Two M3 set screws hold a 15 mm wide toothed belt in a clamp 30 mm long, but their tips would dig into the rubber. A loose part is needed between them and the belt's back. The screws stand 14 mm apart along the belt, at half its width. Between the belt's back and the wall that holds the screws there is a gap of 3.85 mm, open at one side for fitting. The grip must keep the teeth engaged while the belt pulls with up to 170 N. The firm uses 900 a year, in a dry, covered drive.

This part turns two point loads into an even pressure, so it covers the whole grip: 30 mm along the belt and 15 mm across it, or 450 mm².

At 3.04 mm thick it fills most of the 3.85 mm gap. The remaining 0.8 mm lets it slide in beside the belt before the screws are tightened. A thin shim would bow between the screws and leave the middle teeth loose.

Stainless 304 resists denting by the screw tips and needs no coating. The outline is laser-cut from sheet with 1 mm corners, and tumbling takes off the burr that would otherwise cut the belt. There are no holes; the pressure of the screws keeps the plate in place.

The model, in CadQuery:

```python
"""Pressure plate 15."""

import cadquery as cq

THIN_PLATE = 3.04
CLAMP = (-15, 15, -8, 8.5)
belt_w = 15

x0, x1 = CLAMP[:2]

plate = (
    cq.Workplane("XY")
    .center((x0 + x1) / 2, belt_w / 2)
    .rect(x1 - x0, belt_w)
    .extrude(THIN_PLATE)
    .edges("|Z")
    .fillet(1)
)

result = plate
```
